One end of a generator stands on wheels, the other on this part. It hangs under a cross rail and carries two rubber feet.

Datum: the rail's flat underside, at mid-length; the ground is 112 mm below.

- The rail is a channel, open downward, with 51 mm of flat width inside. It has M8 threads at ±123 mm along its length.
- Nuts and studs hang up to 21 mm below the rail at -155, -90 and +35 mm; the largest is 18 mm across.
- Each foot is 62 mm across and 28 mm high, with one M6 bolt. Its top must bear fully on a flat face. The feet stand at least 120 mm apart.
- Each foot carries 320 N at rest, and twice that when the set is dropped onto it.
- Outdoors, on wet ground; 40,000 a year.

The part has to bridge 84 mm of height and spread two feet, so I fold one strip into a wide U with lips. Its walls and lips are 50 mm wide, so that the lips fit inside the rail. The lips press up against the rail, so the weight does not pass through the bolts. They end at ±138 mm, short of the nut at -155, and the other nuts hang free inside the U.

The feet sit at ±68 mm. Their outer edges, at 99 mm, still lie on the flat, which ends at 100 mm where the bend begins. Across the strip, 50 mm is too narrow: a 62 mm foot overhangs it by 6 mm on each side, and its top does not bear fully. So the floor is 64 mm wide, out to ±90 mm along its length, and reaches 1 mm past the foot on each side. Beyond ±90 mm the foot is at most 44 mm across, and 50 mm is enough.

The floor is the weak place. A foot pushes 37 mm from the wall, and at its bolt hole 320 × 37.3 / 111.9 mm³ = 107 MPa. A drop doubles that to 213 MPa, which is too near S235's 235 MPa and suits S355 at 3.42 mm. A pressed rib, 3 mm high, stiffens each wall against sway. A progressive die makes it all. It is then painted, as bare S355 would rust on wet ground.

The part in CadQuery (millimetres):

```python
"""Leg. The origin is the underside of its floor, at mid-length, 84 mm below the rail's underside; y runs along the rail, z up."""

import cadquery as cq

TUBE_D = 30
TUBE_R = TUBE_D / 2
LOW_Z = 97
RAIL_Z = LOW_Z + TUBE_R
LEG_T, LEG_R, LEG_W, LEG_Y, LEG_LIP, LEG_BOLT_Y = 3.42, 3.5, 50, 107, 138, 123
LEG_RIB, LEG_RIB_Z = (6, 48, 3), 41  # width, length, height
FLOOR_W, FLOOR_Y, FLOOR_R = 64, 90, 3  # the wide floor under the feet: width, half its length, corner radius
FOOT_H = 28
FOOT_Y = 68
LEG_H = RAIL_Z - FOOT_H


def emboss(body, w, length, h, t, on):
    """A pressed rib with walls at 45 degrees, in sheet whose underside lies on the plane."""
    root = (length + 2 * h, w + 2 * h, 90)
    rib = cq.Workplane(on).workplane(offset=t).slot2D(*root).extrude(h, taper=45)
    hollow = cq.Workplane(on).slot2D(*root).extrude(h, taper=45)
    return body.union(rib).cut(hollow)


inner, under = LEG_Y - LEG_T, LEG_H - LEG_T
leg = (
    cq.Workplane("YZ")
    .polyline([
        (-LEG_LIP, LEG_H), (-inner, LEG_H), (-inner, LEG_T),
        (inner, LEG_T), (inner, LEG_H), (LEG_LIP, LEG_H),
        (LEG_LIP, under), (LEG_Y, under), (LEG_Y, 0),
        (-LEG_Y, 0), (-LEG_Y, under), (-LEG_LIP, under),
    ])
    .close()
    .extrude(LEG_W / 2, both=True)
)

# inside and outside of the bends
bends = leg.edges("|X").filter(lambda e: abs(e.Center().y) < LEG_LIP - 1)
leg = bends.filter(lambda e: 1 < e.Center().z < LEG_H - 1).fillet(LEG_R)
bends = leg.edges("|X").filter(lambda e: abs(e.Center().y) < LEG_LIP - 1)
leg = bends.filter(lambda e: not 1 < e.Center().z < LEG_H - 1).fillet(LEG_R + LEG_T)

# the floor is widened so that the feet bear fully; it narrows again before the bends
leg = leg.union(cq.Workplane("XY").rect(FLOOR_W, 2 * FLOOR_Y).extrude(LEG_T))
leg = leg.edges("|Z").filter(lambda e: abs(abs(e.Center().y) - FLOOR_Y) < 0.1).fillet(FLOOR_R)

for s in (-1, 1):
    side = cq.Plane(origin=(0, s * LEG_Y, LEG_RIB_Z), xDir=(1, 0, 0), normal=(0, -s, 0))
    leg = emboss(leg, *LEG_RIB, LEG_T, side)

bolt_holes = cq.Workplane("XY").pushPoints([(0, -LEG_BOLT_Y), (0, LEG_BOLT_Y)]).circle(9 / 2).extrude(LEG_H)
foot_holes = cq.Workplane("XY").pushPoints([(0, -FOOT_Y), (0, FOOT_Y)]).circle(6.6 / 2).extrude(LEG_T)
result = leg.cut(bolt_holes).cut(foot_holes)
```
